This plate closes the front of a demolition robot's chassis and carries its slewing turret. 60 a year. Datum: slew axis, x forward, y sideways, z above the floor.

- It rests at z = 500 on two side flanges, which reach y = ±215 and have 13.5 holes at y = ±192, x = -220, -105, 105 and 250. Their bolts come from below.
- Slewing ring: 420 outside, underside at z = 514, twelve M12 bolts on 396, the first at 15°. It must be centred. Inner teeth: module 3, 95.
- Slew motor, hung below: pilot 82.55, two tapped M12 holes 106.4 apart across the machine. Pinion: module 3, 19 teeth.
- Rotary union on the axis: body 80, four M8 screws on 104, at 45°.
- Two 12 mm switches at radius 88, 72° either side of forward.
- Two steel stops, 50 x 40 and 40 high, are welded on top with their middles at (82, ±62) and their long sides turned 60° outward from forward. They end the turret's swing at 120° each way.
- Deck posts, M8, at (225, ±150).
- A motor's terminal box below needs access back from x = -228, 136 wide. The next floor plate starts at x = -255.

Loads: 3.9 kN m tipping, 1.7 kN m slewing.

The gears decide how this plate is made. Their centres must be 3 x (95 - 19) / 2 = 114 mm apart, while the pinion pushes with 1,700 / 0.1425 = 11.9 kN. So the ring's seat and the motor's pilot hole are cut in one set-up, after the outline is laser-cut and the stops are welded on, since welding would pull a finished seat out of true. The pilot's cutter takes 0.45 mm off one corner of each stop.

The seat is a recess 2 mm deep and 420.06 across, which centres the ring. With the ring's underside at 514 and the flanges at 500, the plate is 16 mm thick, in S355. Under the ring 14 mm is left for M12 threads. Tipping pulls the worst bolt with about 4 x 3.9 / (12 x 0.396) = 3.3 kN, which those threads carry easily.

The holes for the ring, side flanges, union and posts are tapped, so no nuts are needed below. The plate runs from x = -250 to 280 and out to y = ±215, flush with the flanges. A notch in its rear edge opens the way to the terminal box. Between the union's hole and the motor's pilot 32 mm of plate remains.

The model, in FreeCAD:

```python
"""Slew plate. x and y run from the slew axis; z = 0 is the plate's underside, 500 above the floor."""

import math
import FreeCAD as App
import Part
from FreeCAD import Vector

TUB_FRONT = 290
TUB_FLANGE = 215
FLANGE_BOLT_Y = 192
SLEW_BOLTS_X = (-220, -105, 105, 250)
SLEW_PLATE_REAR, SLEW_PLATE_T = -250, 16
TERMINAL_WAY = (-364, -228, 68)  # over the motor's terminal box
DECK_POST = (225, 150)
SAE_A_PILOT, SAE_A_BOLTS = 82.55, 106.4  # SAE A two-bolt face of the slew motor
SLEW_MODULE = 3
RING_TEETH = 95
PINION_TEETH = 19
PINION_X = SLEW_MODULE * (RING_TEETH - PINION_TEETH) / 2
RING_R = 210
RING_PILOT = 2
OUTER_SEAT = (170, RING_R + 0.03)
UNION_D = 80
UNION_PCD = 104
RING_OUTER_PCD = 396
RING_BOLTS = 12
SLEW_RANGE = 120
SLEW_SWITCH = (12, 45)
SLEW_SWITCH_R = 88
SLEW_SLOW = 12
CLEAR = {4: 4.5, 6: 6.6, 8: 9, 10: 11, 12: 13.5}  # clearance holes, ISO 273
SIDES = (1, -1)


def polar(r, angle, origin=(0, 0)):
    return (origin[0] + r * math.cos(math.radians(angle)), origin[1] + r * math.sin(math.radians(angle)))


def bolt_circle(pcd, count, first=0, centre=(0, 0)):
    return [polar(pcd / 2, first + 360 * k / count, centre) for k in range(count)]


def oblong(x0, x1, y0, y1, z0, z1, r):
    """A block with its upright edges rounded."""
    box = Part.makeBox(x1 - x0, y1 - y0, z1 - z0, Vector(x0, y0, z0))
    return box.makeFillet(r, [e for e in box.Edges if e.BoundBox.ZLength > 1])


def drill(shape, d, points, depth=60):
    """Holes square to the XY plane, to depth on both sides of it."""
    return shape.cut([Part.makeCylinder(d / 2, 2 * depth, Vector(x, y, -depth)) for x, y in points])


UNION_SCREWS = bolt_circle(UNION_PCD, 4, 45)
SLEW_SWITCHES = [polar(SLEW_SWITCH_R, s * (180 - SLEW_RANGE + SLEW_SLOW)) for s in SIDES]


def terminal_way():
    rear, nose, half = TERMINAL_WAY
    return oblong(rear, nose, -half, half, -60, 60, 8)


def slew_plate_blank():
    plate = oblong(SLEW_PLATE_REAR, TUB_FRONT - 10, -TUB_FLANGE, TUB_FLANGE, 0, SLEW_PLATE_T, 20)
    plate = drill(plate, UNION_D + 0.6, [(0, 0)])
    plate = plate.cut(terminal_way())
    plate = drill(plate, SLEW_SWITCH[0] + 0.5, SLEW_SWITCHES)
    plate = drill(plate, SAE_A_PILOT + 0.05, [(PINION_X, 0)])
    plate = drill(plate, CLEAR[12], [(PINION_X, s * SAE_A_BOLTS / 2) for s in SIDES])
    plate = drill(plate, 12, bolt_circle(RING_OUTER_PCD, RING_BOLTS, 15) + [(x, s * FLANGE_BOLT_Y) for x in SLEW_BOLTS_X for s in SIDES])
    plate = drill(plate, 8, [(DECK_POST[0], s * DECK_POST[1]) for s in SIDES] + UNION_SCREWS)
    return plate


def ring_seat(shape, radii, z):
    """Sinks the recess for a slewing ring, from z upward."""
    inside, outside = radii
    base = Vector(0, 0, z)
    ring = Part.makeCylinder(outside, RING_PILOT, base).cut(Part.makeCylinder(inside, RING_PILOT, base))
    return shape.cut(ring)


plate = slew_plate_blank()
plate = ring_seat(plate, OUTER_SEAT, SLEW_PLATE_T - RING_PILOT)

result = plate
Part.show(result)
```
